- Forearm of a toy hydraulic arm: carries a gripper, its syringe and slider.
- Datum: the syringe's axis, straight above the elbow.
- Elbow, 20.3 mm below: 7 mm stub pins, 44.4 mm over their ends, on a frame 40 mm wide. Must snap together by hand.
- Elbow syringe's cap: 17 mm wide, 3 mm pins 30.8 mm over their ends, 42.5 mm behind and 12.7 mm below. Clips in; pushes 30 N at most.
- Gripper syringe: barrel 13.6 mm; flange 26 × 15.6 × 1.2 mm, 84.8 mm ahead; nozzle to the rear, with a 4.5 mm tube. A cover screws down over the flange with two 2.3 × 8 mm screws at x = ±17.2.
- Slider: a channel 22.25 mm wide, its floor 9.55 mm below; travels from 106 to 131 mm ahead, driven with up to 30 N.
- Jaws: both turn 150.2 mm ahead, between 5 mm below and 9.5 mm above, kept by a 4 mm peg that ends 4 mm below.
- Payload 15 g. 50,000 a year.

One ABS moulding holds all these axes in line, so the child has nothing to adjust. The mould parts at the syringe's axis, which leaves bed, trough and flange groove open from above.

Behind the flange the frame is a ladder of two H rails, 8.5 mm wide and 9.5 mm deep. A bridge over the elbow carries two ears, 2.7 mm thick at the root and 2.4 mm at the holes. A ramped groove inside each ear leads the stub pin in, and the ear springs 1.1 mm. Only the ears' holes need slides. Two snap forks under the tail take the elbow syringe's pins, through 2.4 mm mouths.

Ahead of the flange runs a trough 22 mm wide and 9.3 mm deep. Its outside, which draft narrows to 21.7–21.8 mm where the slider runs, guides the slider with about 0.25 mm of play on each side, and its inside clears the plunger. At the tip both jaws turn on one hollow 7 mm post. The peg goes into a blind hole with three crush ribs; the floor stops it, so that it can't clamp the jaws.

The part in build123d (millimetres):

```python
"""Gripper frame."""

from functools import cache
from math import cos, radians, sin, sqrt, tan
from build123d import *

DRAFT = 1.0
RIB_DRAFT = 0.6  # thin walls, ribs and bores
WALL = 1.6
CHEEK_T, WEB_T = 2, 3.4  # the H sections of the rails
PLAY = 0.25  # running fits
CRUSH, CRUSH_D, RELIEF = 0.2, 0.8, 0.15  # push fits hold by round crush ribs: interference, the ribs' size and the play between them
PEG_RIB_D = 0.5  # finer ribs, which spare the thin hub round the peg
PEG_RIBS = 3
PEG_RIB_L = 3.6
LEAD = 0.4  # lead-in chamfers
EDGE = 0.6  # rounded edges
FAR = 300
PILOT_D = 1.8
BARREL_D = 13.6
FLANGE_W = 26
FLANGE_H = 15.6
FLANGE_END = 9
FLANGE_T = 1.2
TUBE_D = 4.5
PIN_D = 3
FORK_X, FORK_W, FORK_WEB, FORK_ROOT, FORK_TIP = 8.8, 5.8, 1.5, 7.2, 3.4
LONG_FORK, FORK_MOUTH, LONG_MOUTH = 9, 2.4, 2.3  # prongs that reach further than this spring more easily, and take deeper lips
GUSSET_W, GUSSET_H = 1.7, 4.5
LIP_W = 1.6  # the lips are at the prongs' free edge, where these can spring
SEAT_R = PIN_D / 2 + 0.1
SLOT_W = 2.7
SLOT_L = 8
FRAME_W, RAIL_W, FRAME_D = 40, 8.5, 9.5
EAR_W = 12.6
EAR_T = 2.6
STUB_D = 7
STUB_END, EAR_SPRING = 22.2, 1.1  # the stubs end just inside the ears, so that each ear springs only this far to let one in
EAR_X = FRAME_W / 2 + PLAY
FORE_SLOTS_Y = (-15, -32)
ELBOW_DROP, TAIL, TAIL_BOX, TAIL_PIN = 20.3, 51.5, 15.5, (42.5, -12.7)
TAIL_RIBS_Y = (12.5, 19.5)
FLANGE_Y, BED_Y, SADDLE_T = -84.8, -71, 7.4
TROUGH_W, TROUGH_D, TROUGH_R, TROUGH_END = 22, 9.3, 7.5, -143
SADDLE_SCREW_X = 17.2
SADDLE_FOOT_D = 6
SADDLE_BOSS_H = 7.3
JAW_Y = -150.2
JAW_Z = (-5, 9.5)
PEG_D = 4
PEG_SEAT = -4  # the peg is pushed home on the floor of a blind hole, which leaves the jaws their end play
TONGUE_Z, TONGUE_W = JAW_Z[0] - PLAY, 11
PEG_BOSS_D, PEG_BOSS_Z = 7, 5.4  # both jaws turn on this hollow post, which takes the peg
FLANGE_SLOT = (FLANGE_Y - FLANGE_T / 2 - 0.2, FLANGE_Y + FLANGE_T / 2 + 0.2)


def oblong(x0, x1, y0, y1, r=0):
    with BuildSketch(mode=Mode.PRIVATE) as sketch:
        with Locations(((x0 + x1) / 2, (y0 + y1) / 2)):
            Rectangle(abs(x1 - x0), abs(y1 - y0))
        if r:
            fillet(sketch.vertices(), r)
    return sketch.sketch


def disc(d, x=0, y=0):
    with BuildSketch(mode=Mode.PRIVATE) as sketch:
        with Locations((x, y)):
            Circle(d / 2)
    return sketch.sketch


def outline(*corners):
    """A polygon through (x, y), or (x, y, radius) where the corner is round."""
    with BuildSketch(mode=Mode.PRIVATE) as sketch:
        Polygon(*[corner[:2] for corner in corners], align=None)
        for corner in corners:
            if len(corner) > 2:
                fillet(sketch.vertices().sort_by_distance(corner[:2])[0], corner[2])
    return sketch.sketch


def symmetric(*half):
    """An outline from its right half."""
    return outline(*half, *[(-x, *rest) for x, *rest in reversed(half) if x])


def arch(width, centre, end, taper=RIB_DRAFT):
    """A round end about (0, centre), whose sides open out by the draft as far as y = end."""
    way, r, a = 1 if end > centre else -1, width / 2, radians(taper)
    touch = (r * cos(a), centre - way * r * sin(a))
    mouth = r / cos(a) + abs(end - centre) * tan(a)
    with BuildSketch(mode=Mode.PRIVATE) as sketch:
        with BuildLine():
            ThreePointArc(touch, (0, centre - way * r), (-touch[0], touch[1]))
            Polyline(touch, (mouth, end), (-mouth, end), (-touch[0], touch[1]))
        make_face()
    return sketch.sketch


def rise(sketch, z0, z1, mode=Mode.ADD, taper=DRAFT, edge=0):
    """Extrudes a plan from z0 to z1, up or down; it narrows by the draft on its way, and edge rounds its far end."""
    with BuildPart(mode=Mode.PRIVATE) as feature:
        extrude(sketch, amount=abs(z1 - z0), dir=(0, 0, 1))
        if taper:
            draft(feature.faces().sort_by(Axis.Z)[1:-1], Plane.XY, taper)
        if edge:
            fillet(feature.edges().group_by(Axis.Z)[-1], edge)
    solid = feature.part if z1 > z0 else feature.part.mirror(Plane.XY)
    add(solid.moved(Pos(0, 0, z0)), mode=mode)


def both_ways(sketch, half, edge=0):
    """Extrudes a plan to both sides of the parting at z = 0."""
    for way in (1, -1):
        rise(sketch, 0, way * half, edge=edge)


def pocket(sketch, z0, z1, taper=RIB_DRAFT):
    """Sinks a plan from its mouth at z0 to z1."""
    rise(sketch, z0, z1, Mode.SUBTRACT, taper)


def span(sketch, y0, y1, z0, z1, mode=Mode.ADD, taper=RIB_DRAFT):
    """Runs a front view (x, z) from y0 to y1, between two heights; its ends lean in from z0 by the draft."""
    with BuildPart(mode=Mode.PRIVATE) as feature:
        rise(oblong(-FAR, FAR, y0, y1), z0, z1, taper=taper)
        extrude(Plane.XZ * sketch, amount=FAR, both=True, mode=Mode.INTERSECT)
    add(feature.part, mode=mode)


def bore(d, z0, z1, taper=0):
    """A hole that is entered at z0, with a lead-in, and has its size at z1."""
    way, mouth = 1 if z1 > z0 else -1, d / 2 + abs(z1 - z0) * tan(radians(taper))
    with BuildPart(mode=Mode.PRIVATE) as feature:
        revolve(Plane.XZ * outline((0, z0), (mouth + LEAD, z0), (mouth, z0 + way * LEAD), (d / 2, z1), (0, z1)), Axis.Z)
    add(feature.part, mode=Mode.SUBTRACT)


def crush_rib(length, d=CRUSH_D):
    """A round rib up from z = 0, with a pointed lead-in. It grips with its crest, at x = 0; its wall is toward +X."""
    r = d / 2
    with BuildPart(mode=Mode.PRIVATE) as rib:
        revolve(Plane.XZ * outline((0, 0), (r, 0), (r, length - d), (r / 4, length), (0, length)), Axis.Z)
    add(rib.part.moved(Pos(r, 0)))


def peg_seat(mouth):
    """A blind hole from its mouth down to the floor that stops a peg, with fine crush ribs at its lower end."""
    bore(PEG_D + RELIEF, mouth, PEG_SEAT, RIB_DRAFT)
    with PolarLocations((PEG_D - CRUSH) / 2, PEG_RIBS), Locations((0, 0, PEG_SEAT)):
        crush_rib(PEG_RIB_L, PEG_RIB_D)


def web_slots(places, depth):
    """Small windows in the web of an H section."""
    with Locations(*[(0, y) for y in places]):
        pocket(oblong(-SLOT_W / 2, SLOT_W / 2, -SLOT_L / 2, SLOT_L / 2, 0.7), depth / 2, -depth / 2, 0)


def axle(d, end, y=0, z=0, lead=LEAD):
    """A pin along X, from -end to end."""
    with BuildPart(mode=Mode.PRIVATE) as feature:
        with Locations((0, y, z)):
            Cylinder(d / 2, 2 * end, rotation=(0, 90, 0))
        chamfer(feature.edges().filter_by(GeomType.CIRCLE), lead)
    return feature.part


def either_side(x, y=0):
    return Locations((-x, y), (x, y))


SIDEWAYS = Rot(0, 0, -90)  # a front view's x becomes -y, and its run is along X


def fork_lips(reach):
    """Half the gap between a fork's lips, and the height at which they begin."""
    half = (LONG_MOUTH if reach > LONG_FORK else FORK_MOUTH) / 2
    return half, reach + sqrt(SEAT_R**2 - half**2)


@cache
def fork_slot(reach, below):
    """The room between a fork's prongs, up to their lips, and the window under it that the steel comes through."""
    _, lip = fork_lips(reach)
    with BuildPart(mode=Mode.PRIVATE) as slot:
        span(arch(2 * SEAT_R, reach, -below), FORK_WEB, 2 * FORK_W, -below, lip)
        with Locations(SIDEWAYS):
            span(symmetric((FORK_W + 0.9, -below), (FORK_W + 0.1, lip)), -FORK_ROOT, FORK_ROOT, -below, lip, Mode.INTERSECT)
    return slot.part


@cache
def fork(reach):
    """A snap fork on z = 0, for a pin along Y at z = reach: a cradle carries the pin and two lips keep it there."""
    top, (mouth, lip), side = reach + FORK_TIP, fork_lips(reach), FORK_ROOT / 2
    with BuildPart(mode=Mode.PRIVATE) as prongs:
        span(symmetric((side, 0), (side - 0.3, reach + 1.4, 3), (side - 1, top)), 0, FORK_W, 0, top)
        if reach > LONG_FORK:
            span(symmetric((side + GUSSET_W, 0), (side - 0.3, GUSSET_H)), 0, FORK_WEB, 0, top)
        span(arch(2 * SEAT_R, reach, top), -1, FORK_W - LIP_W, top, 0, Mode.SUBTRACT, 0)
        span(symmetric((mouth, reach), (mouth, lip + 0.3), (SEAT_R + 0.2, top)), -1, FORK_W + 1, top, 0, Mode.SUBTRACT, 0)
    return prongs.part


def fork_places(y, z, way=1, x=0):
    """Where a pair of forks stands on a face at z, pointing up (1) or down (-1)."""
    return [Pos(x + side * FORK_X, y, z) * Rot(0, 0, -side * 90) * Rot(0, 90 - way * 90, 0) for side in (-1, 1)]


def forks(places, reach, below):
    with Locations(*places):
        add(fork(reach))
        add(fork_slot(reach, below), mode=Mode.SUBTRACT)


def flange_plan(grow=0):
    w, h, end = FLANGE_W / 2 + grow, FLANGE_H / 2 + grow, FLANGE_END / 2 + grow
    return symmetric((4, -h, 6), (w, -end, 2), (w, end, 2), (4, h, 6))


def ear_grooves():
    """The ways in for the stub pins, inside a pair of ears whose holes lie on the X axis: from -Z, a ramp springs each ear over its stub"""
    hole, catch, mouth = (STUB_D + PLAY) / 2, STUB_END - EAR_SPRING, STUB_END - LEAD + PLAY + 0.05
    floor = symmetric((catch - 0.05, 0), (catch, -hole), (mouth, -EAR_W / 2), (mouth, -EAR_W))
    flare = 5
    wide = STUB_D / 2 + 0.05 + (EAR_W / 2 + 0.5) * tan(radians(flare))
    span(floor, -wide, wide, -EAR_W / 2 - 0.5, 0, Mode.SUBTRACT, flare)


def ladder(y0, y1, slots=()):
    """Opens a frame between two rungs: a window between two H rails, with slots in their webs."""
    inner, x = FRAME_W / 2 - RAIL_W, RAIL_W / 2 - CHEEK_T
    for way in (1, -1):
        pocket(oblong(-inner, inner, y0, y1), way * FRAME_D / 2, 0, DRAFT)
        with either_side(inner + RAIL_W / 2):
            pocket(oblong(-x, x, y0, y1), way * FRAME_D / 2, way * WEB_T / 2, DRAFT)
    if slots:
        with either_side(inner + RAIL_W / 2):
            web_slots(slots, FRAME_D)


TAIL_FORKS = fork_places(TAIL_PIN[0], -FRAME_D / 2, -1)
TAIL_FORK = (-TAIL_PIN[1] - FRAME_D / 2, WALL)


def flange_slot(way):
    span(flange_plan(0.2), *FLANGE_SLOT, 0, way * FLANGE_H, Mode.SUBTRACT)


@cache
def make_gripper_frame():
    """Its origin is on the syringe's axis, above the elbow; the tail is toward +Y."""
    x, half, inner, outer, ear = FRAME_W / 2, FRAME_D / 2, FRAME_W / 2 - CHEEK_T, EAR_X + EAR_T, EAR_W / 2
    shoulder, trough = FLANGE_Y + SADDLE_T / 2 + PLAY, TROUGH_W / 2
    with BuildPart() as frame:
        both_ways(oblong(-x, x, shoulder, TAIL, 1), half, 0.4)
        with Locations(*[(side * x, y) for side in (-1, 1) for y in TAIL_RIBS_Y]):
            both_ways(oblong(-1, 1, -2, 2, 0.8), half - 0.4)
        ladder(shoulder + WALL, -ear, FORE_SLOTS_Y)
        ladder(ear, TAIL - TAIL_BOX)
        pocket(oblong(-inner, inner, TAIL - TAIL_BOX + WALL, TAIL - WALL), half, WALL - half, DRAFT)
        forks(TAIL_FORKS, *TAIL_FORK)
        # bridge, with the two ears of the elbow
        rise(oblong(-outer, outer, -ear - 0.2, ear + 0.2), 0, half + EDGE, edge=1)
        rise(oblong(-outer + 0.5, outer - 0.5, -ear, ear), 0, -half)
        pocket(oblong(-inner, inner, WALL - ear, ear - WALL), -half, half + EDGE - WALL, DRAFT)
        span(arch(2 * TUBE_D + 1, -TUBE_D - 0.9, -half - 1, DRAFT), -ear - 1, 0, -half - 1, 0, Mode.SUBTRACT)  # way for the tube
        with Locations(SIDEWAYS):
            for side in (-1, 1):
                span(arch(EAR_W - 0.1, -ELBOW_DROP, 0), *sorted((side * (EAR_X - 0.2), side * outer)), 0, -ELBOW_DROP - ear)
        with Locations((0, 0, -ELBOW_DROP)):
            ear_grooves()
        add(axle(STUB_D + PLAY, FRAME_W, z=-ELBOW_DROP), mode=Mode.SUBTRACT)
        # syringe bed, with the flange's groove between two screw bosses
        pocket(oblong(RAIL_W - x, x - RAIL_W, shoulder - 1, shoulder + 2), half, 0, DRAFT)
        rise(oblong(RAIL_W - x - 0.5, x - RAIL_W + 0.5, FLANGE_Y - SADDLE_T / 2, BED_Y), 0, -TROUGH_D)
        rise(oblong(-SADDLE_SCREW_X, SADDLE_SCREW_X, FLANGE_Y - 2.4, shoulder + 0.5), 0, -SADDLE_BOSS_H + 0.5)
        with either_side(SADDLE_SCREW_X, FLANGE_Y):
            rise(disc(SADDLE_FOOT_D), 0, -SADDLE_BOSS_H)
            bore(PILOT_D, 0, -TROUGH_D)
        # trough for the slider, and the tongue that the jaws turn on
        rise(oblong(-trough, trough, TROUGH_END, FLANGE_Y, 0.8), 0, -TROUGH_D, edge=0.4)
        rise(arch(TONGUE_W, JAW_Y, TROUGH_END + 1, 0), TONGUE_Z, -TROUGH_D)
        with Locations((0, JAW_Y)):
            rise(disc(PEG_BOSS_D), TONGUE_Z, PEG_BOSS_Z, taper=RIB_DRAFT)
            pocket(disc(PEG_D + 0.6), -TROUGH_D, PEG_SEAT - 2)
            peg_seat(PEG_BOSS_Z)
        span(disc(2 * TROUGH_R), TROUGH_END + WALL, FLANGE_SLOT[0] - WALL, 0, -TROUGH_D, Mode.SUBTRACT)
        span(disc(BARREL_D + 0.1), FLANGE_SLOT[0] - 2, BED_Y + 1, 0, -TROUGH_D, Mode.SUBTRACT)
        flange_slot(-1)
        # cored from below
        with either_side(trough - WALL - 1.1):
            pocket(oblong(-1.1, 1.1, TROUGH_END + WALL, FLANGE_SLOT[0] - WALL), -TROUGH_D, -5)
        with either_side(trough - WALL):
            pocket(oblong(-1.1, 1.1, FLANGE_SLOT[1] + WALL, BED_Y - WALL), -TROUGH_D, -WALL)
    return frame.part


result = make_gripper_frame()
```
